A toothed belt runs behind a 12.7 mm machine plate, and an idler pulley tensions it. Please design what holds the idler off the plate.

The plate has an upright slot, 5.5 mm wide, along which the idler is shifted. An M5 x 35 screw passes through idler, your part and slot into a captive nut. The belt's midline is 17.3 mm behind the plate's rear face. The idler's inner ring is 9 mm wide, 5 mm in bore and 7.5 mm outside, and is centred on the belt. Its turning body has 18 mm flanges that begin 0.25 mm from the ring's end.

The belt pushes along the slot with up to 30 N. The idler mustn't tilt or rub, and the post is shifted and retightened at each belt change. 60 a year.

Half the inner ring's width off the belt's distance leaves 17.3 − 4.5 = 12.8 mm, and that is the length.

The two ends want different diameters. At the plate the post straddles a 5.5 mm slot, so I make it 12 mm across, which leaves 3.25 mm of foot on each side. The belt tilts it with 30 x 17.3 = 520 N mm; held 5 mm out, beside the slot, that takes about 100 N of the screw's clamping force, a small part of what an M5 gives.

At the idler, a 12 mm face would lie only 0.25 mm from the turning flange and rub at the first speck of dust. So the last 1 mm is turned down to 7.4 mm and touches the inner ring alone.

The bore is 5.1 mm, close on the screw, to keep the post centred under the inner ring. What keeps the idler square is the post's two end faces, turned parallel and clamped flat. Stainless 303 turns easily, and its foot stands being slid and clamped again.

The model, in CadQuery:

```python
"""Idler post."""

import cadquery as cq

PLATE = 12.7
BELT_IDLER_WIDTH = 9
PULL_BELT_Y = 30

length = PULL_BELT_Y - BELT_IDLER_WIDTH / 2 - PLATE
post = (
    cq.Workplane("XY")
    .circle(12 / 2)
    .extrude(length - 1)
    .faces(">Z")
    .workplane()
    .circle(7.4 / 2)
    .extrude(1)
    .faces(">Z")
    .workplane()
    .hole(5.1)
    .faces("<Z or >Z")
    .edges()
    .chamfer(0.2)
)

result = post
```
